Two hydraulic dampers stop a circuit breaker's main shaft as it opens. An arm on the shaft meets them through two rollers, and this part carries the rollers. The datum is the middle of the arm's thickness.

- **Arm:** 10 mm thick, with a reamed 10 mm eye.
- **Rollers:** one on each side of the arm, 22 mm outside, 10 mm bore, 20 mm wide. They must turn freely and stay on.
- **Dampers:** their buttons, 15 mm across, meet the rollers' treads 17 mm to either side of the datum. Nothing but the treads may touch them.
- **Load:** the dampers share an estimated 46 J over 11.5 mm, so each pushes with 23 J / 0.0115 m = 2.0 kN on average.
- **Room:** a side wall stands 39 mm to the right of the datum.
- **Service:** 10,000 blows, dry indoor air; it must come apart with hand tools.
- **Number:** 2,000 a year.

The pin is a beam held in the middle and struck near both ends. From the arm's face to the damper's line is 17 - 5 = 12 mm, so the average force bends it with 2000 x 0.012 = 24 N m. On a 9.95 mm shank that is 24,000 / 96.7 = 248 MPa. The peak of a blow is higher, so I choose 42CrMo4 hardened to about 50 HRC, which also resists wear under the rollers.

A head 14 mm across retains one roller, and a clip in an 8 mm groove the other. Both grooved ends lie outside the dampers' lines, where there is little bending. Head and clip are smaller than the 22 mm rollers, so only the treads meet the buttons. Between them arm and rollers have 0.6 mm of end play.

The pin is turned, hardened and then ground on its shank. A rounded relief under the head lets the wheel run out.

CAD program (FreeCAD, mm):

```python
"""Damper pin. z = 0 is the underside of its head, at the left; z runs to the right, and the middle of the arm lies at z = 25.3."""

import math

import FreeCAD as App
import Part
from FreeCAD import Vector

PIN_D = 10
PLAY = 0.05
ARM_T = 10
DAMPER_ROLLER_W = 20
PIN_GROOVE = (8, 1.05)
CLIP_END = 3


def centre_hole(end, out=1):
    return Part.makeCone(0, 1.15, 2 * out, Vector(0, 0, end - 2 * out))


DAMPER_PIN_GRIP = ARM_T + 2 * DAMPER_ROLLER_W + 0.6


def headed_pin(d, grip, groove_d, groove_w, play=PLAY):
    r = (d - play) / 2
    head_r = (d + 4) / 2
    end = grip + CLIP_END

    head = Part.makePolygon([
        Vector(0, 0, -2.5),
        Vector(head_r - 0.3, 0, -2.5),
        Vector(head_r, 0, -2.2),
        Vector(head_r, 0, -0.3),
        Vector(head_r - 0.3, 0, 0),
        Vector(r, 0, 0),
    ])
    # rounded relief for the grinding wheel
    relief = Part.Arc(
        Vector(r, 0, 0),
        Vector(r - 0.5 * math.sqrt(0.5), 0, 0.5 - 0.5 * math.sqrt(0.5)),
        Vector(r - 0.5, 0, 0.5),
    ).toShape()
    shank = Part.makePolygon([
        Vector(r - 0.5, 0, 0.5),
        Vector(r - 0.5, 0, 1.2),
        Vector(r, 0, 1.7),
        Vector(r, 0, grip),
        Vector(groove_d / 2, 0, grip),
        Vector(groove_d / 2, 0, grip + groove_w),
        Vector(r, 0, grip + groove_w),
        Vector(r, 0, end - 0.5),
        Vector(r - 0.5, 0, end),
        Vector(0, 0, end),
        Vector(0, 0, -2.5),
    ])
    profile = Part.Face(Part.Wire(head.Edges + [relief] + shank.Edges))
    return profile.revolve(Vector(0, 0, 0), Vector(0, 0, 1), 360)


part = headed_pin(PIN_D, DAMPER_PIN_GRIP, *PIN_GROOVE)
part = part.cut(centre_hole(DAMPER_PIN_GRIP + CLIP_END))

result = part
Part.show(result)
```
